- Ends the upstroke of a dispenser: a stop in the moving sleeve strikes its underside. Heights are measured down from the top end of a glass cylinder.
- The glass is 26 mm outside and 22 mm inside. It has a groove 0.4 mm deep whose square upper wall lies at 2.5 mm; the groove is at full depth to 3.3 mm and runs out by 4.6 mm.
- The striking face must lie at 6.5 mm. The stop is 12 mm wide and covers radii from 14.3 to 18.2 mm.
- The sleeve slides round it with a bore of 34.5 mm at the narrowest. At rest its inner web may come within 0.4 mm of the glass's end.
- Upward pull: 40 N. Never taken off.
- 15 to 40 °C, dry; steam at 121 °C when cleaned.
- 10,000 a year.

A 40 N pull must pass into glass that offers only a 0.4 mm groove. A PP ring, moulded in one piece and pushed on hot, shrinks into it and needs no screw or glue.

The bead in its bore has a square upper face that bears on the groove's square wall. The stop pushes on one side only; if no more than its 12 mm of bead carried the pull, that would be 40 / (12 x 0.4) = 8.3 N/mm², a third of PP's yield of some 25 N/mm² at 40 °C. Below, it runs out as a ramp like the groove's. The bore under it is up to 0.08 mm tight on the glass, and a flare at the lower edge leads the ring on.

The ring is 6.5 mm high and ends level with the glass, so the web above can't touch it. At 34 mm across it leaves 0.25 mm a side in the narrowest bore, and gives the stop 2.7 mm of overlap. One side has a flat 0.6 mm deep for the gate, so its stub can't scrape the sleeve.

The model, in FreeCAD:

```python
"""Stop ring; z runs up from its striking face, which lies 6.5 mm below the glass's top end."""

from math import radians, tan
import FreeCAD as App
import Part
from FreeCAD import Vector

DRAFT = 0.7
SLOPE = tan(radians(DRAFT))
CYLINDER_D = 26
KEEP_Z, KEEP_DEPTH = 2.5, 0.4  # a ground groove near each end
STOP_RING_D, STOP_RING_H, GATE_FLAT = 34, 6.5, 0.6


def cylinder_socket(depth):
    """Corners of a bore that is shrunk on the cylinder, from the glass's end; its bead lies square against the groove's outer wall."""
    r = CYLINDER_D / 2
    return [
        (r, KEEP_Z),
        (r - KEEP_DEPTH, KEEP_Z),
        (r - KEEP_DEPTH + 0.03, KEEP_Z + 0.8),
        (r - 0.04, KEEP_Z + 2),
        (r - 0.04 + (depth - KEEP_Z - 2) * SLOPE, depth - 0.4),
        (r + 0.4, depth),
    ]


def xz_face(corners, y=0):
    """Face with the given (x, z) corners, square to the y axis."""
    points = [Vector(x, y, z) for x, z in corners]
    return Part.Face(Part.makePolygon(points + points[:1]))


r = STOP_RING_D / 2
ring = xz_face(
    [(r, 0), (r - STOP_RING_H * SLOPE, STOP_RING_H), (CYLINDER_D / 2 + 0.06, STOP_RING_H)]
    + [(x, STOP_RING_H - z) for x, z in cylinder_socket(STOP_RING_H)]
).revolve(Vector(0, 0, 0), Vector(0, 0, 1), 360)

top_circles = [
    e for e in ring.Edges
    if isinstance(e.Curve, Part.Circle) and abs(e.Curve.Center.z - STOP_RING_H) < 1e-6
]
ring = ring.makeFillet(1, [max(top_circles, key=lambda e: e.Curve.Radius)])

# a flat keeps the gate's stub off the sleeve
flat = xz_face(
    [
        (r - GATE_FLAT + SLOPE, -1),
        (r + 1, -1),
        (r + 1, STOP_RING_H + 1),
        (r - GATE_FLAT - (STOP_RING_H + 1) * SLOPE, STOP_RING_H + 1),
    ],
    y=-r,
).extrude(Vector(0, 2 * r, 0))

result = ring.cut(flat)
Part.show(result)
```
